A 457 mm telescope mirror needs a tunnel round it that keeps out stray light and knocks. The tunnel is eight-sided, inside a welded frame whose inner flats lie 248.5 mm from the axis. You are designing one half; two identical halves make it, so twelve a year.

Measure along the axis from the frame's middle, forward positive. The frame has M3 threads at +67.5 and −67.5, in the middle of three neighbouring flats on each half. Leave at least 2 mm to the frame for spacers, since it is welded and not quite true. The mirror's edge lies between −265 and −281. The tunnel may reach from −340 to +80. At its back, M3 screws at −318 hold a separate rim, four in all, 12 mm off the middle of every second flat.

It carries only itself and the rim, which weighs about 0.25 kg, and every gram turns with the tube. Dew and frost.

A closed octagon can't come off a press brake, but half of one can: three whole sides and two half sides, with four bends of 45°. The seams fall in the middle of flats, where two edges butt and can be welded. Because the halves are identical, one blank serves both.

Only the light rim loads it, so I choose aluminium sheet, 1.5 mm: about 1.3 kg a half, against 3.9 in steel. 5052 folds and welds well. Dark paint keeps down reflections.

The outside is 246 mm from the axis, which leaves 2.5 mm for spacers. Inside, the flats clear the mirror's edge by 16 mm. It runs from −328 to +74, 402 mm, so it covers the mirror's edge and still ends within the frame.

Six 4 mm holes meet the frame's threads with play for weld scatter. Two more take the rim's screws; at 12 mm off the middle they miss the seam.

CAD program (CadQuery, mm):

```python
"""Shroud half."""

import math
import cadquery as cq


def tan(angle):
    return math.tan(math.radians(angle))


BOX_FLAT = 275
BOX_HALF = 80
SKIN_T = 1.5
BAR = 25
BAR_MID, BAR_Z = BOX_FLAT - SKIN_T - BAR / 2, BOX_HALF - BAR / 2
SKIN_HOLE = 4
SKIN_FACES = (-45, 0, 45, 135, 180, 225)
SHROUD_GAP = 2.5  # to the welded frame, filled with spacers once the shroud is in
SHROUD_FLAT = BAR_MID - BAR / 2 - SHROUD_GAP
SHROUD_T = 1.5
SHROUD_FRONT = 74
SHROUD_BACK = -328
LIP_SCREW = (-12, SHROUD_BACK + 10)
EDGE_BREAK = 0.3  # on the sheet's cut edges, brushed by hand before it is folded
BEND_RADIUS = 2  # inside the bends

LENGTH = SHROUD_FRONT - SHROUD_BACK
BEND_MID = SHROUD_FLAT - SHROUD_T - BEND_RADIUS
HALF = BEND_MID * tan(22.5)  # half the width of a flat between its bends

faces = (-90, *SKIN_FACES[:3], 90)


def flat(angle):
    """One flat of the shroud, with its free edges broken and its screw holes; the two outer flats end at x = 0."""
    start, end, free = -HALF, HALF, "|Y"
    if angle == faces[0]:
        start, free = 0, "|Y or (|Z and <Y)"
    elif angle == faces[-1]:
        end, free = 0, "|Y or (|Z and >Y)"
    plate = (
        cq.Workplane("XY")
        .box(SHROUD_T, end - start, LENGTH, centered=False)
        .translate((SHROUD_FLAT - SHROUD_T, start, SHROUD_BACK))
        .edges(free)
        .chamfer(EDGE_BREAK)
    )
    spots = []
    if angle in SKIN_FACES[:3]:
        spots += [(0, -BAR_Z), (0, BAR_Z)]
    if angle in (0, 90):
        spots.append(LIP_SCREW)
    if spots:
        holes = (
            cq.Workplane("YZ", origin=(SHROUD_FLAT - 2 * SHROUD_T, 0, 0))
            .pushPoints(spots)
            .circle(SKIN_HOLE / 2)
            .extrude(4 * SHROUD_T)
        )
        plate = plate.cut(holes)
    return plate.rotate((0, 0, 0), (0, 0, 1), angle)


# the ends of the bends are square
bend = (
    cq.Workplane("XZ", origin=(BEND_MID, HALF, 0))
    .moveTo(BEND_RADIUS + SHROUD_T / 2, (SHROUD_FRONT + SHROUD_BACK) / 2)
    .rect(SHROUD_T, LENGTH)
    .revolve(45, (0, 0, 0), (0, 1, 0))
)

shroud = flat(faces[0])
for before, angle in zip(faces, faces[1:]):
    shroud = shroud.union(bend.rotate((0, 0, 0), (0, 0, 1), before), tol=1e-4)
    shroud = shroud.union(flat(angle), tol=1e-4)

result = shroud
```
